Floor of the terminal box on a 500 kVA alternator. It carries the terminals and regulator, about 20 kg, through 2 g shocks, and earths the box.

Places (x, y) in mm from the middle of its underside:
- Tapped M10 supports below: (-254.5, ±210), (-89.5, ±210), (15.5, ±210), (240.5, ±235)
- Rubber lead seal for a 120 x 380 opening, corners 15, centred at (-114.75, 0)
- Terminal pillars, M8: (-14.5, 4), (255.5, -35), (120.5, 210), (255.5, 210)
- Regulator bracket, M5 from above: x -187.5 and -11.5, y 251 and 274
- Earth stud M12: (230.5, -200)
- Cable ties: (-24.5, 60), (20.5, 145)
- End walls: inner faces 561 apart, M5 screws from outside at y 0 and ±175, 27 up
- Side rails, spot-welded: faces 580 apart, reaching 21 up

500 a year.

Most of this floor is holes in given places, so it is laser-cut in one go and folded. DC01 folds and spot-welds well, and powder coat protects it; the seats of the supports and the earth stud stay bare to conduct.

The sheet is 3 mm thick, because it carries the terminals and the lead opening takes 380 of its 580 mm of width. One pair of M10 holes lies right beside that opening, so the weakened strip is held at both edges.

All four sides are folded up. The end flanges are 42 mm high, which leaves 15 mm above the M5 places. The side flanges are 25 mm high, 4 mm more than the rails reach; above the bend's 6 mm, 15 mm of each rail lies flat on them for the spot welds. The flanges stop short of the corners, so the bends don't run into each other.

The end walls and the bracket are screwed on where no hand reaches behind, so those holes are 6.4 mm, for clinched M5 nuts. Each cable tie gets two 6 mm holes, 14 mm apart.

The model, in build123d:

```python
"""Box floor. Its origin is the middle of its underside.

The constants count x along the alternator's shaft, where the floor's middle is BOX_X, and heights from the shaft, where its underside is FLOOR_Z.
"""

from build123d import *

CLEAR = {3: 3.2, 3.5: 3.7, 5: 5.5, 6: 6.6, 8: 9, 10: 11, 12: 13.5, 20: 21}  # ISO 273 clearance holes
FLOOR_BOLT_M = 10
EARTH_STUD_M = 12
PILLAR_BOLT_M = 8
POST_W, POST_Y, POST_XS = 30, 210, (775, 940, 1045)
POSTS = [(x, side * POST_Y) for side in (-1, 1) for x in POST_XS]
BEARER_T = 20
BEARER_BOLT_X = 1270
BEARER_Y = POST_Y + (POST_W + BEARER_T) / 2
FLOOR_BOLTS = POSTS + [(BEARER_BOLT_X, side * BEARER_Y) for side in (-1, 1)]
BOX_X0 = 747
BOX_L = 565
SHEET = 2
BOX_X = BOX_X0 + BOX_L / 2
END_SCREW_PITCH, END_SCREW_Z = 175, 352
FLOOR_Z, FLOOR_T, FLOOR_W, FLOOR_FLANGE, FLOOR_SIDE = 325, 3, 580, 42, 25
HOOP_PITCH = 16.5
HOOP_XS = [900 - HOOP_PITCH * k for k in range(6)]  # the three phases' line ends, then their star ends
HOOP_MID_X = sum(HOOP_XS) / len(HOOP_XS)
PILLARS = [(1015, 4), (1285, -35), (1150, 210), (1285, 210)]
LEAD_RUN = 56  # a main lead leaves its flag along the shaft, and rises so far behind its hoop
THROAT_X, THROAT_L, THROAT_W, THROAT_CORNER = HOOP_MID_X + LEAD_RUN, 120, 380, 15  # in the box's floor
EARTH_STUD_X, EARTH_STUD_Y = 1260, -200
AVR_X = 930
BRACKET_Y = 239
AVR_FOOT_PITCH = 176
AVR_FOOT_OUTS = (12, 35)
AVR_FEET = [(AVR_X + k * AVR_FOOT_PITCH / 2, BRACKET_Y + out) for k in (-1, 1) for out in AVR_FOOT_OUTS]
TIE_HOLE_D = 6
TIE_HOLE_PITCH = 14
FLOOR_TIES = [(1005, 60), (1050, 145)]
CLINCH_HOLE_D = 6.4
DOWN = (Align.CENTER, Align.CENTER, Align.MAX)


def section(points, plane=Plane.XZ):
    """A closed outline of (u, v) or (u, v, corner radius)."""
    with BuildSketch(plane) as s:
        with BuildLine():
            Polyline([p[:2] for p in points], close=True)
        make_face()
        for u, v, r in (p for p in points if len(p) == 3):
            fillet(s.vertices().sort_by_distance((u, v, 0))[0], r)
    return s.sketch


def channel(width, height, t, plane):
    """A folded U, its back on v = 0, bent at a radius of one thickness."""
    u = width / 2
    return section([(-u, height), (-u, 0, 2 * t), (u, 0, 2 * t), (u, height), (u - t, height), (u - t, t, t), (t - u, t, t), (t - u, height)], plane)


def rounded(length, width, r, plane=Plane.XY):
    with BuildSketch(plane) as s:
        RectangleRounded(length, width, r)
    return s.sketch


def drill(places, d, depth):
    """Holes into the piece that is being built, against each place's z."""
    with Locations(*places):
        Cylinder(d / 2, depth, align=DOWN, mode=Mode.SUBTRACT)


length = BOX_L - 2 * SHEET
with BuildPart() as p:
    extrude(channel(length, FLOOR_FLANGE, FLOOR_T, Plane.XZ), FLOOR_W / 2 - 2 * FLOOR_T, both=True)
    extrude(channel(FLOOR_W, FLOOR_SIDE, FLOOR_T, Plane.YZ), length / 2 - 2 * FLOOR_T, both=True)
    extrude(rounded(THROAT_L, THROAT_W, THROAT_CORNER, Plane((THROAT_X - BOX_X, 0, 0))), FLOOR_T, mode=Mode.SUBTRACT)
    ties = [(x + k * TIE_HOLE_PITCH / 2, y) for x, y in FLOOR_TIES for k in (-1, 1)]
    for places, d in ((FLOOR_BOLTS, CLEAR[FLOOR_BOLT_M]), (ties, TIE_HOLE_D), (PILLARS, CLEAR[PILLAR_BOLT_M]), (AVR_FEET, CLINCH_HOLE_D),
                      ([(EARTH_STUD_X, EARTH_STUD_Y)], CLEAR[EARTH_STUD_M])):
        drill([(x - BOX_X, y, FLOOR_T) for x, y in places], d, FLOOR_T)
    drill([Plane((end * length / 2, END_SCREW_PITCH * k, END_SCREW_Z - FLOOR_Z), z_dir=(end, 0, 0))
           for end in (-1, 1) for k in (-1, 0, 1)], CLINCH_HOLE_D, FLOOR_T)

result = p.part
```
